Safety-fence posts of 100 mm square steel tube, nearly 3 m tall, have to stand on a concrete floor, held by M16 anchors. A person who leans or falls against the fence pushes across it with 500 N at a height of 1.4 m; along the fence the panels brace the posts. The panels start 150 mm above the floor, and the main cables lie on the floor from 190 mm inside the posts' middles. At the door a walk-over duct covers them, and its edge is 155 mm inside the posts' middles. Design the footing, which is needed 680 times a year.

The push comes across the fence, so the footing is long that way and short along it. It is a plate 280 by 112, laser cut from 10 mm S235 and welded under the post. Along the fence it stands out 6 from the tube, just enough for a weld. Across it reaches 140 either way, 15 short of the duct at the door and 50 short of the cables.

Two anchors do, one inside and one outside the fence, each 105 from the middle. The moment is 500 x 1.4 = 700 N m. The plate tips about its far edge, 245 from the loaded anchor, which pulls with 2.9 kN.

The plate is stressed most at the tube's face on the pressed side, 90 from the edge: 2900 x 90 / (112 x 10² / 6) = 140 MPa, against a yield of 235. A thinner 8 mm plate would see 218, with almost nothing in hand. The 18 mm holes let the anchors be drilled through the plate. It is powder coated with its post.

CAD program (CadQuery, mm):

```python
"""Post foot."""

import cadquery as cq

ANCHOR = 18
FENCE_FOOT_T = 10

result = (
    cq.Workplane("XY")
    .rect(2 * 56, 2 * 140)
    .extrude(FENCE_FOOT_T)
    .edges("|Z")
    .fillet(8)
    .faces(">Z")
    .workplane(origin=(0, 0, FENCE_FOOT_T))
    .pushPoints([(0, -105), (0, 105)])
    .hole(ANCHOR)
)
```
